- Ties the front and rear halves of a toy robot's left foot together from below, and carries the foot's rubber pads.
- Datum: hip axis at the foot's underside; x outward, y to the back.
- Foot's edge: x = -23.5 to 38.5 at y = 0, with sides that draw in by 2 degrees toward toe and heel; a heel of three flats through (0, 46), (15, 43.5), (28.3, 36.2) and (38.6, 25.1), all 46 mm from the datum, and cut off on the inner side along the line from (0, 46) to (-23.5, 18); a toe 30 mm wide at y = -47.5, from x = -8.5 to 21.5.
- The underside rises 0.6 degrees toward toe and heel from y = 0.
- Screw holes for 2.2 mm screws at (7.5, -30) and (7.5, 31), entered from below; the heads are 1.8 mm high.
- Pads, 8 mm across and 2.5 mm high: one at (7.5, -40), two at (4.2, 40.1) and (24.8, 31.8).
- The robot weighs 640 g and is dragged about on tables indoors.
- 60,000 a year.

This is a flat plate, injection moulded in ABS, 2 mm thick. Its edge stays about 1 mm or more inside the foot's outline, and leans in by 5 degrees toward the floor, so it neither shows nor catches when the robot is dragged. At the heel's two side corners the foot's sides have drawn in, and the plate follows them. With its corners at the ends of the heel's flats it would keep only 0.1 mm at the outer one and 0.4 mm at the inner one, and the screws' play of 0.15 mm in their holes could push the outer corner past the foot. The edge therefore comes in by 0.9 mm at the outer corner and by 0.6 mm at the inner one.

The foot's underside rises slightly toward both ends, so a plain plate would be bent by its screws. Two round seats of 5 mm stand 0.3 mm proud of the upper face and meet the foot at the screws.

The holes are plain, 2.5 mm across, without countersinks, which would leave little of a 2 mm plate. The screw heads therefore stand 1.8 mm below it, and the 2.5 mm pads still keep them 0.7 mm off the table.

The part in build123d (millimetres):

```python
"""Left sole."""

import math
from build123d import *

DRAFT = 1
BORE_DRAFT = 0.6
BIG, SMALL = 2.6, 2.2
SCREW_SEATS = {BIG: (2.05, 2.9, 5.4, 5.4), SMALL: (1.75, 2.5, 4.5, 4.7)}
FOOT_X = 7.5
FOOT_HALF = 31
TOE = 47.5
HEEL = 46
HEEL_TURNS = (0, 19, 38, 57)
HEEL_CORNER = 18
SOLE_SCREWS = (30, -31)
SOLE_T = 2


def tan(angle):
    return math.tan(math.radians(angle))


def polar(radius, angle):
    return radius * math.cos(math.radians(angle)), radius * math.sin(math.radians(angle))


def polygon(points, radius=0):
    with BuildSketch() as outline:
        Polygon(*points, align=None)
        if radius:
            fillet(outline.vertices(), radius)
    return outline.face()


def grown(outline, by):
    return Face(outline.outer_wire().offset_2d(by, Kind.INTERSECTION)) if by else outline


def drafted(outline, z0, z1, lean=DRAFT, edge=0):
    """The outline, true at z0, drawn to z1. It narrows by lean (widens, if that is negative); edge rounds the far end."""
    way = Vector(0, 0, z1 - z0)
    block = Solid.extrude(Pos(0, 0, z0) * outline, way)
    if lean:
        block = block.draft(block.faces() - block.faces().filter_by(Plane.XY), Plane((0, 0, z0), z_dir=way), lean)
    if edge:
        block = block.fillet(edge, block.faces().sort_by(Axis((0, 0, 0), way))[-1].edges())
    return block


def cone(diameter, z0, z1, lean=DRAFT):
    base, high = Plane((0, 0, z0), x_dir=(0, 1, 0), z_dir=(0, 0, z1 - z0)), abs(z1 - z0)
    return Solid.make_cone(diameter / 2, diameter / 2 - high * tan(lean), high, base) if lean else Solid.make_cylinder(diameter / 2, high, base)


def heel_points():
    """The heel in plan, from its inner corner outward: x, and how far back."""
    return [(FOOT_X - FOOT_HALF, HEEL_CORNER), *(polar(HEEL, 90 - turn) for turn in HEEL_TURNS)]


# Drawn in plan about the hip, z up from its underside; the toe points to -y
toe = [(FOOT_HALF - 1.5, -29), (13.5, -TOE)]
heel = heel_points()
for k, s in ((0, -1), (-1, 1)):  # its side corners follow the foot's sides, which draw in by 2 degrees
    heel[k] = FOOT_X + s * (FOOT_HALF - heel[k][1] * tan(2)), heel[k][1]
outline = heel + [(FOOT_X + x, y) for x, y in toe] + [(FOOT_X - x, y) for x, y in toe[::-1]]
with BuildPart() as sole:
    add(drafted(grown(polygon(outline[::-1], 3), -1), SOLE_T, 0, 5))
    for z in SOLE_SCREWS:  # seats that meet the foot's draft
        add(Pos(FOOT_X, -z) * cone(5, 1, SOLE_T + (abs(z) - 2.5) * tan(BORE_DRAFT), 0))
        add(Pos(FOOT_X, -z) * cone(SCREW_SEATS[SMALL][1], 0, 3, 0), mode=Mode.SUBTRACT)

result = sole.part
```
